- Joins a motor's rotating steel ring to its shaft and drives the propeller. Cooling air must pass through it to the windings.
- Datum: the shaft collar's upper face; heights in mm.
- Shaft: collar 8 in diameter below 0, ground seat 6.03 from 0 to 4.0.
- Propeller: hub 20 in diameter, seated at 4.2, clamped with 2.5 kN down to the collar.
- Ring: 37.5 outside, 34.1 bore, upper end at -0.3, to be centred and held for good.
- Fourteen magnets line the ring, each 1.3 thick and 6.2 wide, tops at -2.3. They must be spaced evenly as they are bonded.
- Stator: 31 in diameter up to -2.3; its coils reach -0.6 within radius 14.6.
- Peak torque 0.65 N m, 14,000 rpm, outdoors.
- Needed: 8,000 a year.

Low rotating mass and true running decide this part: aluminium 6061-T6, with bore, spigot and crown turned in one chucking, then milled and anodised.

The 6 mm bore is a press fit on the shaft. With its 0.3 mm chamfer, 16 mm² bears on the collar; 2.5 kN gives 156 N/mm², under the alloy's yield of about 240. The propeller sits on a 17 mm face.

A spigot of 34.06 mm centres the ring with room for glue. It reaches 1.5 mm down between the magnets, and fourteen slots of 6.3 mm leave teeth that space them to within 0.05 mm each way.

Air enters between three pairs of spokes, each 1.8 mm wide. At their outer ends, 0.65 N m puts about 6.7 N on each; over 6.7 mm, held at both ends, that bends the 1.8 x 1.76 mm section to about 24 N/mm². The spokes thicken toward the hub. Window corners have a 1.6 mm radius for the cutter.

The model, in CadQuery:

```python
"""Bell cap. Heights are from the motor's mounting face; the shaft collar's upper face is at 23.8."""

import cadquery as cq

SIDES = (1, -1)
STATOR_D = 31
STATOR_H = 15
STATOR_Z = 6.5
POLES = 14
AIR_GAP = 0.25
MAGNET_T = 1.3
GLUE_PLAY = 0.04
BELL_D = 37.5
RING_TOP = 23.5
RING_BORE = STATOR_D + 2 * (AIR_GAP + MAGNET_T)
MAGNET_TOP, COMB_H, COMB_SLOT_W = STATOR_Z + STATOR_H, 1.5, 6.3  # teeth on the cap's spigot space the magnets, to 0.05 each way
CAP_UNDER, CAP_RIM, CAP_TOP, CAP_SEAT_D, CAP_RECESS_D, CAP_BEVEL = 23.8, 25.4, 28, 17, 32.45, 0.8
SPOKE_PAIRS, SPOKE_W, SPOKE_GAP, WINDOW_FROM, WINDOW_TO, WINDOW_R = 3, 1.8, 4, 9.5, 16.2, 1.6
CAP_BORE = 6
LEAD_IN = 0.3


def turned(profile):
    """Revolves a half section, given as (radius, height), about z."""
    return cq.Workplane("XZ").polyline(profile).close().revolve(360, (0, 0, 0), (0, 1, 0))


def cap_windows():
    """A narrow window inside each pair of spokes, and a wide one between the pairs."""
    windows = cq.Workplane("XY").circle(WINDOW_TO).circle(WINDOW_FROM).extrude(CAP_TOP)
    for i in range(SPOKE_PAIRS):
        pair = (
            cq.Workplane("XY")
            .pushPoints([(BELL_D / 4, s * (SPOKE_GAP + SPOKE_W) / 2) for s in SIDES])
            .rect(BELL_D / 2, SPOKE_W)
            .extrude(CAP_TOP)
        )
        windows = windows.cut(pair.rotate((0, 0, 0), (0, 0, 1), i * 360 / SPOKE_PAIRS))
    return windows.edges("|Z").fillet(WINDOW_R)


bore, spigot, rim, c = CAP_BORE / 2, (RING_BORE - GLUE_PLAY) / 2, BELL_D / 2, LEAD_IN
foot = MAGNET_TOP - COMB_H
body = turned([(bore + c, CAP_UNDER), (CAP_RECESS_D / 2, CAP_UNDER), (CAP_RECESS_D / 2, foot), (spigot - c, foot), (spigot, foot + c), (spigot, RING_TOP), (rim, RING_TOP),
               (rim, CAP_RIM - CAP_BEVEL), (rim - CAP_BEVEL, CAP_RIM), (WINDOW_TO + 0.5, CAP_RIM), (CAP_SEAT_D / 2, CAP_TOP), (bore, CAP_TOP), (bore, CAP_UNDER + c)])
comb_slots = (
    cq.Workplane("XY", origin=(0, 0, foot))
    .polarArray(spigot, 0, 360, POLES)
    .rect(2 * MAGNET_T, COMB_SLOT_W)
    .extrude(COMB_H)
)

result = body.cut(cap_windows()).cut(comb_slots)
```
